- Purpose: lifts a circuit board off the flat base plate of a robot arm kit, so that its soldered pins hang free.
- Datum: the board's rear right corner; x forward, y left, in mm. The board is 60 x 48.5. Its front edge lies at x 60 from y 4 to 38, and slants back to x 57 at y 0 and at y 41; from there it runs straight to the left edge.
- Four M2 screws pass through board, frame and base at (6, 3.2), (56.7, 6.5), (56.7, 35) and (6, 45.3).
- Pins reach 1.4 below the board, solder included a little more. They lie at: power jack, x 6 to 14, y 8 to 15; controller rows, x 3 to 40, at y 19.5 and 34.7; headers, x 31 to 44, y 7 to 13, and x 37 to 51, y 39.5 to 45.5; further pins, x 47 to 53.5, y 7 to 31.
- Plugs and the controller are pushed in from above by hand.
- Must not conduct. 400 a year.

Pins that hang 1.4 mm down need a little more than that for solder, and a 3 mm sheet gives 1.6 mm to spare. I choose acrylic: it insulates, and unlike fibreboard it takes up hardly any damp next to bare joints. It lies flat on the base, so its brittleness matters little.

The frame follows the board's outline and leaves openings wherever there are pins. The rim narrows to about 2.4 mm at the rear and left, and widens round the screws, which pass through 2.2 mm holes.

Pushing in the controller loads the middle of the board. A tongue 11 mm wide therefore runs forward from the rear rim between the controller's two pin rows, about 1.7 mm clear of the nearer one. It ends at x 45, where the front pins need the space, and the two openings join there.

All of it is one laser cut, with inner corners mostly rounded to 1 mm.

The part in CadQuery (millimetres):

```python
"""Board frame. Lifts the board's pins off the base."""

import cadquery as cq

T = 3                                   # sheet
SMALL_CLEAR = 2.2
BOARD_L = 60
BOARD_W = 48.5
BOARD_SCREWS = [(6, 3.2), (56.7, 6.5), (56.7, 35), (6, 45.3)]


def board_outline():
    front = BOARD_L - 3
    return [(0, 0), (front, 0), (BOARD_L, 4), (BOARD_L, 38), (front, 41), (front, BOARD_W), (0, BOARD_W)]


right = (
    cq.Workplane("XY")
    .moveTo(3.4, 7)
    .lineTo(9, 7)
    .tangentArcPoint((1, -1))
    .tangentArcPoint((1, -1))
    .lineTo(53, 5)
    .tangentArcPoint((1, 1))
    .lineTo(54, 20.5)
    .tangentArcPoint((-1, 1))
    .lineTo(3.4, 21.5)
    .tangentArcPoint((-1, -1))
    .lineTo(2.4, 8)
    .tangentArcPoint((1, -1))
    .close()
    .extrude(T)
)
left = (
    cq.Workplane("XY")
    .polyline([(2.4, 32.5), (45, 32.5), (45, 21), (54, 21), (54, 46.2), (10, 46.2), (10, 41.5), (2.4, 41.5)])
    .close()
    .extrude(T)
    .edges("|Z and (not <Y)")
    .fillet(1)
)

result = (
    cq.Workplane("XY")
    .polyline(board_outline())
    .close()
    .extrude(T)
    .cut(right)
    .cut(left)
    .faces(">Z")
    .workplane(origin=(0, 0, 0))
    .pushPoints(BOARD_SCREWS)
    .hole(SMALL_CLEAR)
)
```
